This rotating end piece of a robot joint is also the inner ring of its crossed roller bearing, and passes 1,458 N m, 2,000 N axially and radially, and 600 N m of tilt to the next link. All depths run from the output face: 7 mm rollers circle at 90 mm pitch diameter 15.5 mm down, between outer rings of 91.4 mm bore; an 85 mm lip seal runs from 1.2 to 7.2 mm; the gear's 64 mm boss, under a 0.15 mm friction shim, bears at 21.85 mm with eight M8 screws on a 21.5 mm radius every 45° from 0°, reaching 9.85 mm in and set with thread lock, which also seals their holes against the gear's grease; and a pressed 25 mm tube with a 22 mm passage ends at 10 mm. The link brings a 28 mm pilot, M8 screws on radii of 34 mm (every 45° from 0°) and 29.5 mm (every 45° from 22.5°), and four 5 mm pins on 19 mm, every 90° from 67.5°; yearly need is 1,000.

Making raceway, seal track and link face in one piece saves a joint in the load path. It needs bearing steel: 100Cr6, turned, drilled and tapped soft, hardened at raceway and seal track, then ground.

The body is 24 mm high. Its vee raceway sits 15.5 mm below the face, with a 1 mm relief at the bottom where the grinding wheel runs out. Above it the diameter steps from 88.6 to 85 mm for the seal.

- **Gear side:** a recess of 64.01 mm, 2.15 mm deep, centres the boss. Its eight M8 threads are 13 mm deep, with core holes right through.
- **Tube:** an 11.85 mm long seat ends at a shoulder that leaves the 22 mm passage.
- **Link side:** sixteen M8 threads, 10 mm deep. At 29 kN and friction 0.15 the outer eight alone slip at 1,180 N m; all sixteen hold 2,210. Neighbouring screws stand 13.15 mm apart, so they need plain heads of 13 mm at most; knurled ones may measure 13.27 and touch. The pin holes are blind and reamed 10 mm deep.

The part in FreeCAD (millimetres):

```python
"""Output flange. z = 0 is the face on the gear's side; the output face is at z = 24, so a depth below it is 24 - z."""

import math
import FreeCAD as App
import Part
from FreeCAD import Vector

BORE_D = 22
BREAK, LEAD = 0.3, 0.5  # edge break; lead-in of seats and spigots
CLOSE = 0.01  # on the diameter: the play of the recess round the boss of the gear's cup
PITCH = {2.5: 0.45, 3: 0.5, 4: 0.7, 5: 0.8, 8: 1.25}
TAP_DRILL = {2.5: 2.05, 3: 2.5, 4: 3.3, 5: 4.2, 8: 6.8}
DRILL_POINT = 140
OUTPUT_SEAL = (85, 102, 6)  # moulded to order
CUP_BOSS_D = 64
SHIM_T = 0.15
ROLLER_D = 7
RACE_R = 45
VEE, LIP_GAP, VEE_RELIEF = ROLLER_D / math.sqrt(2), 0.7, 1  # half diagonal of the raceway's square, gap of each ring to the pitch circle
QUENCH_FILLET = 0.5  # inside corners of the hardened rings
FLANGE_H, FLANGE_BORE, FLANGE_MOUTH = 24, 28, 1
FLANGE_RECESS, FLANGE_RACE_AT, FLANGE_STEP, TUBE_STOP, PILOT_FLOOR = 2 + SHIM_T, 8.5, 15, 14, 16
OUTPUT_HOLES = [(34, 45 * k) for k in range(8)] + [(29.5, 22.5 + 45 * k) for k in range(8)]  # M8 for the next link; all 16 heads find room if they are plain, 13 across
OUTPUT_THREAD, DOWEL_DEEP = 10, 10
CUP_SCREWS, CUP_SCREW_R, CUP_THREAD = [45 * k for k in range(8)], 21.5, 13
DOWELS, DOWEL_R, DOWEL_D = [67.5 + 90 * k for k in range(4)], 19, 5  # blind, for the next link's pins
TUBE_D = 25
FLANGE_OUT = [(RACE_R - LIP_GAP, 0, LEAD), (RACE_R - LIP_GAP, FLANGE_RACE_AT - VEE + LIP_GAP), (RACE_R - VEE, FLANGE_RACE_AT),
              (RACE_R - LIP_GAP, FLANGE_RACE_AT + VEE - LIP_GAP), (RACE_R - LIP_GAP, FLANGE_STEP, BREAK), (OUTPUT_SEAL[0] / 2, FLANGE_STEP, -QUENCH_FILLET),
              (OUTPUT_SEAL[0] / 2, FLANGE_H, 0.8)]
FLANGE_IN = [((CUP_BOSS_D + CLOSE) / 2, 0, LEAD), ((CUP_BOSS_D + CLOSE) / 2, FLANGE_RECESS, -QUENCH_FILLET), (TUBE_D / 2, FLANGE_RECESS, LEAD), (TUBE_D / 2, TUBE_STOP, -QUENCH_FILLET),
             (BORE_D / 2, TUBE_STOP), (BORE_D / 2, PILOT_FLOOR, LEAD), (FLANGE_BORE / 2, PILOT_FLOOR, -QUENCH_FILLET), (FLANGE_BORE / 2, FLANGE_H, FLANGE_MOUTH)]


def polar(radius, angle):
    return radius * math.cos(math.radians(angle)), radius * math.sin(math.radians(angle))


def circle_of(radius, angles, z=0):
    """Places on a bolt circle."""
    return [Vector(*polar(radius, angle), z) for angle in angles]


def section(outside, inside=()):
    """Half section for a revolve. A corner's third number is its chamfer or, if negative, its fillet; such corners are square."""
    corners = [*outside, *inside[::-1]]
    points = [Vector(corner[0], 0, corner[1]) for corner in corners]
    edges, first, last = [], None, None
    for i, corner in enumerate(corners):
        size = corner[2] if len(corner) == 3 else 0
        point = points[i]
        back = (points[i - 1] - point).normalize()
        ahead = (points[(i + 1) % len(points)] - point).normalize()
        start, end = point + back * abs(size), point + ahead * abs(size)
        if last is None:
            first = start
        else:
            edges.append(Part.LineSegment(last, start).toShape())
        if size > 0:
            edges.append(Part.LineSegment(start, end).toShape())
        elif size < 0:
            middle = point + (back + ahead) * (-size * (1 - math.sqrt(0.5)))
            edges.append(Part.Arc(start, middle, end).toShape())
        last = end
    edges.append(Part.LineSegment(last, first).toShape())
    return Part.Face(Part.Wire(edges))


def revolve(face):
    return face.revolve(Vector(0, 0, 0), Vector(0, 0, 1), 360)


def drilled_depth(size, depth):
    return round(depth + 2.5 * PITCH[size], 1)


def tapped_hole(size, depth):
    """A blind thread from z = 0 down, with its core hole and the drill's point."""
    core, bottom = TAP_DRILL[size] / 2, drilled_depth(size, depth)
    point = core / math.tan(math.radians(DRILL_POINT / 2))
    return revolve(section([(0, 0), (size / 2, 0), (size / 2, -depth), (core, -depth), (core, -bottom), (0, -bottom - point)]))


def reamed_hole(diameter, depth):
    """Blind, from z = 0 down; the drill goes 1 further."""
    core = (diameter - 0.2) / 2
    point = core / math.tan(math.radians(DRILL_POINT / 2))
    return revolve(section([(0, 0), (diameter / 2, 0), (diameter / 2, -depth), (core, -depth), (core, -depth - 1), (0, -depth - 1 - point)]))


link_thread, dowel_hole = tapped_hole(8, OUTPUT_THREAD), reamed_hole(DOWEL_D, DOWEL_DEEP)
flange = revolve(section(FLANGE_OUT, FLANGE_IN))

# a round run-out for the wheel
middle, r = Vector(RACE_R - VEE - BREAK + VEE_RELIEF, 0, FLANGE_RACE_AT), VEE_RELIEF / 2
half = VEE_RELIEF - r
low_in, low_out = middle + Vector(-half, 0, -r), middle + Vector(half, 0, -r)
high_in, high_out = middle + Vector(-half, 0, r), middle + Vector(half, 0, r)
slot = Part.Wire([
    Part.LineSegment(low_in, low_out).toShape(),
    Part.Arc(low_out, middle + Vector(VEE_RELIEF, 0, 0), high_out).toShape(),
    Part.LineSegment(high_out, high_in).toShape(),
    Part.Arc(high_in, middle - Vector(VEE_RELIEF, 0, 0), low_in).toShape(),
])
flange = flange.cut(revolve(Part.Face(slot)))

for hole in OUTPUT_HOLES:
    flange = flange.cut(link_thread.translated(Vector(*polar(*hole), FLANGE_H)))
for place in circle_of(CUP_SCREW_R, CUP_SCREWS, FLANGE_RECESS):
    flange = flange.cut(Part.makeCylinder(TAP_DRILL[8] / 2, FLANGE_H, place))
    flange = flange.cut(Part.makeCylinder(8 / 2, CUP_THREAD, place))  # M8, from the cup's side
for place in circle_of(DOWEL_R, DOWELS, FLANGE_H):
    flange = flange.cut(dowel_hole.translated(place))

result = flange.removeSplitter()
Part.show(result)
```
